At the very top of a security robot a lidar hangs upside down. We need the piece that it hangs from.

Datum is the lidar's centre, on its base face, which looks up. The base is 65 mm square, with four M3 threads, 6 mm deep, at (±18, ±24). Four hexagon posts, 5.5 mm across flats and 70 mm high, stand round it at (±39, ±39), their tops level with the base and threaded M3. The lidar weighs 0.27 kg and must see out between the posts, so nothing may reach below the datum plane.

A hand may push the top sideways with 150 N. Open to rain, sun and frost. Nothing limits the height above. 50 a year.

Base and post tops are level, so a flat plate joins them, and it leaves the view beneath free. It is laser-cut from 5052-H32, tumbled to take the edge off for hands, and anodised for the weather.

The sideways push sets the thickness. Each of the four posts takes 37.5 N and, held at both ends, passes 37.5 x 70 / 2 = 1,310 N mm into the plate. That enters through a hexagon 5.5 mm wide and, spreading at 45 degrees, has reached only 11 mm of the plate's width at the hexagon's edge. At 2 mm thickness that makes 1,310 x 6 / (11 x 2 x 2) = 179 MPa. 5052-H32 typically yields at 193 MPa, but is guaranteed only to 160. So a full push can leave the plate slightly bent by a post, though to fold there it would take at least 1.3 times the push. The alloy must change: 6061-T6 sheet, also 2 mm thick, is guaranteed to 240 MPa and springs back.

A 90 mm square leaves 6 mm from each post's centre to the edge, so the whole hexagon bears. All eight holes are 3.4 mm, which takes up small errors in the posts' places. An M3 x 6 screw reaches 4 mm into the lidar and can't bottom.

The part in CadQuery (millimetres):

```python
"""Lidar plate."""

import cadquery as cq

PLATE_T = 2
CLEAR = {3: 3.4, 4: 4.5, 5: 5.5, 6: 6.6, 8: 9}  # clearance holes
POST_SQUARE = 78
LIDAR_PLATE = 90
LIDAR_HOLES = (36, 48)


def corners(w, h):
    return [(x * w / 2, y * h / 2) for x in (-1, 1) for y in (-1, 1)]


POSTS = corners(POST_SQUARE, POST_SQUARE)

result = (
    cq.Workplane("XY")
    .box(LIDAR_PLATE, LIDAR_PLATE, PLATE_T, centered=(True, True, False))
    .edges("|Z")
    .fillet(3)
    .faces(">Z")
    .workplane(origin=(0, 0, PLATE_T))
    .pushPoints(POSTS + corners(*LIDAR_HOLES))
    .hole(CLEAR[3])
)
```
